The rear half of this cylinder's piston is also the nut that clamps the front half on the rod. It bears on the front half at z = 0, and the rear is negative. There its face also shuts in the 6 × 1 mm O-ring that seals the front half on the stud. The rod's stainless M6 stud reaches z = −12 and is threaded from z = −1.5.

The part carries a brittle ring magnet, 20 × 14 × 3 mm, directly behind z = 0. The magnet must take no clamping force, and its field must reach switches outside the barrel. The part also carries a soft buffer, 20.4 mm across and 3 mm thick, with a 1 mm inner lip of 10.8 mm bore.

When retracted, the buffer lands at z = −8.3 on the floor of a 21.6 mm recess. An 11.5 mm pocket continues to z = −13.4, and air enters there. Tightening takes 5 N m; stopping reaches about 3,500 N by estimate. Quantity: 10,000 a year.

Steel would draw the magnet's field inward, and stainless on stainless can gall. Brass C360 avoids both and turns quickly from bar. Bearing face, magnet seat and thread are cut in one chucking.

The magnet's seat is 13.95 mm across and 3.1 mm long. The 3 mm magnet keeps 0.1 mm of play while the nut clamps metal to metal.

Behind it a 20.8 mm flange, 2.2 mm thick, puts the buffer's back at z = −5.3, so the buffer just meets the recess floor. An 11 mm hub with a 12 mm bead holds the buffer's lip.

The 10 mm tail runs into the pocket with 0.75 mm of air space all round. Two milled flats, 9 mm apart, take the spanner. The first 3 mm of the hole are plain at 6.4 mm, over the run-out of the stud's thread, and just over 8 mm of full thread carry the clamp load.

The part in CadQuery (millimetres):

```python
"""Piston nut."""

import math
import cadquery as cq

LEAD_IN = 0.3
DRILL_POINT = 140
M6 = (6, 1)
PISTON_FACE_D = 20.8  # carries a buffer into a cap's recess
SEAT_PLAY = 0.05  # of the magnet on its seat
MAGNET_ID = 14
MAGNET_T = 3
MAGNET_PLAY = 0.1  # keeps the nut's preload off the magnet
PISTON_NUT_L = 12
PISTON_NUT_FLANGE_T = 2.2
PISTON_NUT_TAIL_D = 10
PISTON_NUT_AF, PISTON_NUT_FLATS_L = 9, 4.5
PISTON_NUT_ENTRY_D, PISTON_NUT_ENTRY_L = 6.4, 3  # plain, over the run-out of the stud's thread
HUB_D, HUB_GROOVE_W = 11, 1.1
HUB_BEAD_D, HUB_BEAD_T = 12, 0.8
MAGNET_SEAT_L = MAGNET_T + MAGNET_PLAY
PISTON_NUT_FACE = MAGNET_SEAT_L + PISTON_NUT_FLANGE_T


def tan(degrees):
    return math.tan(math.radians(degrees))


def point_l(d, angle=DRILL_POINT):
    """Length of a drill's point."""
    return d / 2 / tan(angle / 2)


def revolved(points):
    """The solid of an outline of (radius, z) points, turned about z."""
    return cq.Workplane("XZ").polyline(points).close().revolve(360, (0, 0), (0, 1))


def drilled(d, depth, angle=DRILL_POINT):
    """A blind hole down from z = 0, with the drill's point."""
    return revolved([(0, 0), (d / 2, 0), (d / 2, -depth), (0, -depth - point_l(d, angle))])


def hub():
    # Holds a buffer by its lip, behind a bead; it stands on the face that carries the buffer
    bead = (
        cq.Workplane("XY", origin=(0, 0, HUB_GROOVE_W))
        .circle(HUB_BEAD_D / 2)
        .extrude(HUB_BEAD_T)
        .faces(">Z")
        .edges()
        .chamfer(LEAD_IN)
    )
    return cq.Workplane("XY").circle(HUB_D / 2).extrude(HUB_GROOVE_W).union(bead)


# The rear half of the piston: it bears at z = 0, and carries the magnet and the rear buffer
seat = (
    cq.Workplane("XY")
    .circle((MAGNET_ID - SEAT_PLAY) / 2)
    .extrude(-MAGNET_SEAT_L)
    .faces(">Z")
    .edges()
    .chamfer(LEAD_IN)
)
flange = (
    cq.Workplane("XY", origin=(0, 0, -PISTON_NUT_FACE))
    .circle(PISTON_FACE_D / 2)
    .extrude(PISTON_NUT_FLANGE_T)
)
tail = (
    cq.Workplane("XY")
    .circle(PISTON_NUT_TAIL_D / 2)
    .extrude(-PISTON_NUT_L)
    .faces("<Z")
    .edges()
    .chamfer(LEAD_IN)
)
flats = (
    cq.Workplane("XY", origin=(0, 0, -PISTON_NUT_L))
    .pushPoints([(side * (PISTON_NUT_AF + PISTON_NUT_TAIL_D) / 2, 0) for side in (-1, 1)])
    .rect(PISTON_NUT_TAIL_D, PISTON_NUT_TAIL_D)
    .extrude(PISTON_NUT_FLATS_L)
)
nut = (
    seat.union(flange)
    .union(hub().rotate((0, 0, 0), (1, 0, 0), 180).translate((0, 0, -PISTON_NUT_FACE)))
    .union(tail)
    .cut(cq.Workplane("XY").circle(M6[0] / 2).extrude(-PISTON_NUT_L))
    .cut(drilled(PISTON_NUT_ENTRY_D, PISTON_NUT_ENTRY_L))
    .cut(flats)
)

result = nut
```
